Design the moving catch of a plug-in power supply. A thumb moves it left to release the module; a plugged-in cord must prevent that.

Datum: lower left corner of the module's face, x right, y inward, z up.

- Bay: right wall at x = 68.5 to 69, with a catch window y = 6 to 14, z = 36.5 to 40. Catch at least 1.5 mm; click in by itself on insertion.
- Withdrawal load on the catch: 150 N.
- Carrier: a leaf spring, face at x = 66.9, z = 24.1 to 37.1, with two 3 mm rivet seats at y/z 22.5/32.5 and 31/32.5. It lets the part swing 5.5° about y = 42.5.
- Face: open above z = 37.3 from x = 53; lid underside at z = 39.4.
- Module's right wall: x = 67.7 to 68.5, open for the catch at y = 5.6 to 14.4 above z = 37.4.
- Thumb cap: pushed on from the front, y = -29 to -17, around x = 58.8, z = 34.5.
- Plug body: up to 19 x 28 (upright), centred on x/z 56/17.
- Exhaust air up to 70 °C. Quantity: 200,000 a year.

Catch, thumb lever and cord lock all move together, so one stamping can be all three. I choose stainless 304, 1 mm thick: it needs no plating on its cut edges, which rub in the bay.

A flat plate under the lid carries the tooth, 2.4 mm proud of the case. Its front is square to hold; its back slopes at about 31° so the bay's wall pushes it in. At full swing the tooth moves at least 3.3 mm and is clear.

The plate folds down to a flange on the leaf. Between tooth and flange it narrows to 7.3 mm. There, 150 N acting 9.3 mm off centre gives about 177 MPa, which is the part's weak spot.

Outside the face the plate steps down 4 mm to a 5 mm tongue with a small barb for the cap. A finger hangs to z = 25 with its inner side at x = 65.9. A 19 mm plug passes with 0.4 mm to spare and then blocks the swing.

The model, in CadQuery:

```python
"""Latch."""

import cadquery as cq

W = 68.5
T = 0.8  # the case's wall
RIVET_HOLE = 3.1
LATCH_T, SPRING_T = 1, 0.8
LATCH_X, LATCH_TOP, LATCH_DROP = (57.1, 66.8), 39, 4
TOOTH_Y, TOOTH_OUT = (6.2, 13.4), 2.4
SPRING_Y = (18.5, 68)
FOLD_Y, FOLD_FOOT, LATCH_RIVETS = (SPRING_Y[0], 35), 28.5, [(22.5, 32.5), (31, 32.5)]  # the lever's flange on the leaf
CAP_Y = (-29, -17)
STEP_Y, FINGER_X, FINGER_Y, FINGER_TIP = -2, 66.4, (CAP_Y[1], -12.2), 25
TONGUE_X, TONGUE_W, TONGUE_END = 58.8, 5, -27  # inside the cap
BARB_Y = -20
BARB_D = 1.6
BARB_H = 0.5
TONGUE_Z = LATCH_TOP - LATCH_T / 2 - LATCH_DROP

t, bend = LATCH_T, 2 * LATCH_T
leaf, (left, right) = W - T - SPRING_T, LATCH_X
step = (STEP_Y - 1.5 * t, STEP_Y + 1.5 * t)
relief, tongue = FINGER_X - bend, [TONGUE_X + k * TONGUE_W / 2 for k in (-1, 1)]


def flange(ys, start, outside, top, foot):
    """Sheet that runs from start toward +x and bends down to a foot with round corners."""
    return (
        cq.Workplane("XZ", origin=(0, ys[1], 0))
        .moveTo(outside, foot)
        .lineTo(outside, top - bend)
        .tangentArcPoint((-bend, bend))
        .lineTo(start, top)
        .lineTo(start, top - t)
        .lineTo(outside - bend, top - t)
        .tangentArcPoint((t, -t))
        .lineTo(outside - t, foot)
        .close()
        .extrude(ys[1] - ys[0])
        .edges("|X").edges("<Z")
        .fillet(1.5)
    )


# flange for the spring
rivet_holes = (
    cq.Workplane("YZ", origin=(leaf - t, 0, 0))
    .pushPoints(LATCH_RIVETS)
    .circle(RIVET_HOLE / 2)
    .extrude(t)
)
latch = flange(FOLD_Y, leaf - 2 * bend, leaf, LATCH_TOP, FOLD_FOOT).cut(rivet_holes)

# plate with the tooth: square in front, a ramp behind
plate = (
    cq.Workplane("XY", origin=(0, 0, LATCH_TOP - t))
    .polyline([
        (left, step[1]), (right, step[1]), (right, TOOTH_Y[0]), (W + TOOTH_OUT, TOOTH_Y[0]), (W + TOOTH_OUT, TOOTH_Y[0] + 1.8),
        (W - T, TOOTH_Y[1]), (leaf - bend - t / 2, TOOTH_Y[1] + 1), (leaf - bend - t / 2, FOLD_Y[0]), (leaf - bend, FOLD_Y[0]),
        (leaf - bend, FOLD_Y[1]), (left + 2, FOLD_Y[1]), (left, FOLD_Y[0]),
    ])
    .close()
    .extrude(t)
)

# step down in front of the face, tongue for the cap, and the finger that a plug blocks
step_down = (
    cq.Workplane("YZ", origin=(left, 0, 0))
    .moveTo(step[1] + 1, LATCH_TOP)
    .lineTo(step[1], LATCH_TOP)
    .tangentArcPoint((-bend, -bend))
    .lineTo(STEP_Y - t / 2, TONGUE_Z + 1.5 * t)
    .tangentArcPoint((-t, -t))
    .lineTo(step[0] - 1.1, TONGUE_Z + t / 2)
    .lineTo(step[0] - 1.1, TONGUE_Z - t / 2)
    .lineTo(step[0], TONGUE_Z - t / 2)
    .tangentArcPoint((bend, bend))
    .lineTo(STEP_Y + t / 2, LATCH_TOP - bend)
    .tangentArcPoint((t, t))
    .lineTo(step[1] + 1, LATCH_TOP - t)
    .close()
    .extrude(right - left)
)
cap_tongue = (
    cq.Workplane("XY", origin=(0, 0, TONGUE_Z - t / 2))
    .polyline([
        (left, step[0]), (left, step[0] - 2), (tongue[0] - 1, FINGER_Y[0] + 2), (tongue[0] - 1, CAP_Y[1]), (tongue[0], CAP_Y[1]),
        (tongue[0], TONGUE_END + 1), (tongue[0] + 0.6, TONGUE_END), (tongue[1] - 0.6, TONGUE_END), (tongue[1], TONGUE_END + 1),
        (tongue[1], CAP_Y[1]), (relief, CAP_Y[1]), (relief, step[0]),
    ])
    .close()
    .extrude(t)
)
finger = flange(FINGER_Y, relief - 1, FINGER_X + t / 2, TONGUE_Z + t / 2, FINGER_TIP)
latch = latch.union(plate).union(step_down).union(cap_tongue).union(finger)

# barb for the cap
barb = cq.Workplane("XY", origin=(TONGUE_X, BARB_Y, TONGUE_Z - t / 2)).circle(BARB_D / 2).extrude(-BARB_H)
dimple = cq.Workplane("XY", origin=(TONGUE_X, BARB_Y, TONGUE_Z + t / 2)).circle(BARB_D / 2).extrude(-BARB_H)

result = latch.union(barb).cut(dimple)
```
